In a drill press vise, this jaw slides on two flat ways and presses the work against a fixed jaw. Heights are from the ways, distances back from the seat of its gripping plate.

- Ways: 8.8 mm thick, with a 30 mm guiding window between them. At full opening the window's end wall stands 16 mm back; its corners curve inward at R4.5 from 12.5 mm off centre.
- Gripping plate: 75 x 16.5 x 3.8 mm, top at 19. Two M5 screws, 41 mm apart at 10.75, reach 6.5 mm in.
- Lead screw: axis at 6.5, tip 8.4 mm with an R4.4 dome whose pole is 4 mm back.
- M6 x 12 set screw from below, 10.25 mm back; its 4 mm dog enters a groove in the tip.
- Keeper plate below: two M5 screws, 20 mm apart and 5 mm back, reach 10.5 mm in. It must slide with 0.2 mm play.
- Thrust 3 kN; the work may bear at the top edge.

The thrust enters low and may leave at the top edge, so the jaw is a stiff block of grey iron, sand cast and milled where it bears. Its tongue is 29.92 mm wide for 0.08 mm of side play, and 9 mm deep, so a keeper screwed tight against it still clears the ways by 0.2 mm. The tongue runs 3 mm forward under the plate for a longer guide. Its rear corners are bevelled to clear the curved corners of the window.

The back is stepped to put iron only where it is needed. The bar is 9 mm thick, a pad makes it 14 mm behind the plate's screw holes, which are drilled about 11 mm deep, and a hub makes it 16 mm around the socket. The socket is 12 mm deep and ends in a half sphere of R4.4, so the domed tip stays seated when the jaw tips. That leaves 4 mm of iron in front of it.

CAD program (CadQuery, mm):

```python
"""Sliding jaw. X = 0 is the seat of the gripping plate, and X points toward the work; Z = 0 lies 23 mm below the ways."""

from math import radians, tan
import cadquery as cq

JAW_W = 75
JAW_TOP = 42
AXIS_Z = 29.5
DRAFT = 1.5
LEAN = tan(radians(DRAFT))
JAW_STOCK = 2
PLATE_T, PLATE_H = 3.8, 16.5
LEDGE_Z, PLATE_HOLE_Z = JAW_TOP - PLATE_H, JAW_TOP - PLATE_H / 2
PLATE_HOLE_Y = (-20.5, 20.5)
M5 = 5
M5_PITCH = 0.8
M6, M6_PITCH = 6, 1
DOG_D = 4
PLATE_TAP, KEEPER_TAP, SET_TAP = (M5, M5_PITCH, 9, 10.3), (M5, M5_PITCH, 13, 15), (M6, M6_PITCH, 14, 15.5)
DRILL_POINT, LEAD_IN = 140, 0.4
BAR_T = 9
LEDGE_T = 3
PAD_T, PAD_W, PAD_Z = 14, 60, 39
HUB_T, HUB_W = 16, 22
GATE_L, GATE_W, GATE_H, GATE_Y, GATE_Z = 14, 7, 0.5, 3, 18.5
SOCKET_D, SOCKET_DEPTH = 8.8, 12  # it ends in a half sphere
WAY_Z = 23
CORNER_R = 1.5
EDGE_R = 1
WINDOW_W = 30
RUNNER_Z = 14.2
SIDE_PLAY, KEEPER_PLAY = 0.08, 0.2
TONGUE_W, TONGUE_Z = WINDOW_W - SIDE_PLAY, RUNNER_Z - KEEPER_PLAY
BEVEL_L, BEVEL_W = 1, 2.5  # on its rear corners
KEEPER_L = 18
KEEPER_X, KEEPER_HOLES = LEDGE_T - KEEPER_L / 2, [(1, -10), (1, 10)]
COLLAR_L = 4
END_PLAY = 0.25
TIP_X = SOCKET_DEPTH - HUB_T
DOG_X = TIP_X - COLLAR_L - END_PLAY - DOG_D / 2


def tapped(d, pitch, tap_depth, drill_depth):
    """A tapped hole from z = 0 downward, with a chamfered mouth and the drill's point."""
    core = (d - pitch) / 2
    return (
        cq.Workplane("XZ")
        .polyline([(0, 0), (0, -drill_depth - core / tan(radians(DRILL_POINT / 2))), (core, -drill_depth), (core, -tap_depth),
                   (d / 2, -tap_depth), (d / 2, -LEAD_IN), (d / 2 + LEAD_IN, 0)])
        .close()
        .revolve(360, (0, 0), (0, 1))
    )


def jaw_casting():
    """The cast outline of the sliding jaw, with stock on the tongue; bar, pad and hub run on down to z = 0 until the milled section trims them."""
    hub, pad = HUB_W / 2, PAD_W / 2
    back = [(LEDGE_T, pad + (LEDGE_T + PAD_T) * LEAN), (-PAD_T, pad), (-PAD_T, hub + HUB_T - PAD_T), (-HUB_T, hub)]
    # the pad and the hub on the back
    below_top = (
        cq.Workplane("XZ")
        .polyline([(LEDGE_T, 0), (LEDGE_T, PAD_Z + (LEDGE_T + PAD_T) * LEAN),
                   (-HUB_T, PAD_Z - (HUB_T - PAD_T) * LEAN), (-HUB_T, 0)])
        .close()
        .extrude(PAD_W, both=True)
    )
    casting = (
        cq.Workplane("XY")
        .polyline(back + [(x, -y) for x, y in back[::-1]])
        .close()
        .extrude(JAW_TOP)
        .edges("|Z and (not >X)")
        .fillet(JAW_STOCK)
        .intersect(below_top)
        .faces(">Z")
        .edges("not >X")
        .fillet(CORNER_R)
    )
    # the bar
    rear = JAW_W / 2 - (LEDGE_T + BAR_T) * LEAN
    bar = (
        cq.Workplane("XY")
        .polyline([(LEDGE_T, JAW_W / 2), (-BAR_T, rear), (-BAR_T, -rear), (LEDGE_T, -JAW_W / 2)])
        .close()
        .extrude(JAW_TOP)
        .edges("|Z and <X")
        .fillet(EDGE_R)
    )
    # inside corners between the pad and the bar
    casting = (
        casting.union(bar)
        .edges(cq.selectors.BoxSelector((-BAR_T - 0.1, -pad - 1, 1), (-BAR_T + 0.1, pad + 1, PAD_Z + 1)))
        .fillet(EDGE_R)
    )
    # the tongue, as long as the jaw
    tongue = (
        cq.Workplane("XZ")
        .polyline([(LEDGE_T, TONGUE_Z - JAW_STOCK), (LEDGE_T, WAY_Z),
                   (-HUB_T, WAY_Z - (LEDGE_T + HUB_T) * LEAN), (-HUB_T, TONGUE_Z - JAW_STOCK)])
        .close()
        .extrude(TONGUE_W / 2 + JAW_STOCK, both=True)
    )
    # stub of the ingate on the tongue
    gate = (
        cq.Workplane("YZ", origin=(LEDGE_T, GATE_Y, GATE_Z))
        .slot2D(GATE_L, GATE_W)
        .extrude(GATE_H, taper=45)
    )
    return casting.union(tongue).union(gate)


plate_hole, keeper_hole, set_hole = (tapped(*sizes) for sizes in (PLATE_TAP, KEEPER_TAP, SET_TAP))

# top, bearing faces, and the tongue with its lead-in
side = [(TONGUE_W / 2 - LEAD_IN, TONGUE_Z), (TONGUE_W / 2, TONGUE_Z + LEAD_IN), (TONGUE_W / 2, WAY_Z),
        (JAW_W / 2 + 5, WAY_Z), (JAW_W / 2 + 5, JAW_TOP)]
section = (
    cq.Workplane("YZ")
    .polyline(side + [(-y, z) for y, z in side[::-1]])
    .close()
    .extrude(HUB_T + 1, both=True)
)
jaw = jaw_casting().intersect(section)

# rear corners of the tongue clear the round corners of the window
bevel = (
    cq.Workplane("XY", origin=(-HUB_T, TONGUE_W / 2, TONGUE_Z))
    .polyline([(BEVEL_L, 0), (0, BEVEL_W), (-BEVEL_L, 0), (0, -BEVEL_W)])
    .close()
    .extrude(WAY_Z - TONGUE_Z)
)
jaw = jaw.cut(bevel).cut(bevel.mirror("XZ"))

# seat of the jaw plate
seat = cq.Workplane("XY", origin=(0, 0, LEDGE_Z)).box(PLATE_T, JAW_W + 1, PLATE_H, centered=(False, True, False))
jaw = jaw.cut(seat)
for y in PLATE_HOLE_Y:
    jaw = jaw.cut(plate_hole.rotate((0, 0, 0), (0, 1, 0), 90).translate((0, y, PLATE_HOLE_Z)))

# socket; its spherical seat takes the thrust of the screw's domed tip, also when the jaw tips
socket = (
    cq.Workplane("XY", origin=(-HUB_T, 0, AXIS_Z))
    .moveTo(0, 0)
    .lineTo(0, SOCKET_D / 2 + LEAD_IN)
    .lineTo(LEAD_IN, SOCKET_D / 2)
    .lineTo(SOCKET_DEPTH - SOCKET_D / 2, SOCKET_D / 2)
    .tangentArcPoint((SOCKET_DEPTH, 0), relative=False)
    .close()
    .revolve(360, (0, 0), (1, 0))
)
jaw = jaw.cut(socket)

# keeper screws and set screw enter from below
for x, y in KEEPER_HOLES:
    jaw = jaw.cut(keeper_hole.rotate((0, 0, 0), (1, 0, 0), 180).translate((KEEPER_X + x, y, TONGUE_Z)))
jaw = jaw.cut(set_hole.rotate((0, 0, 0), (1, 0, 0), 180).translate((DOG_X, 0, TONGUE_Z)))

result = jaw
```
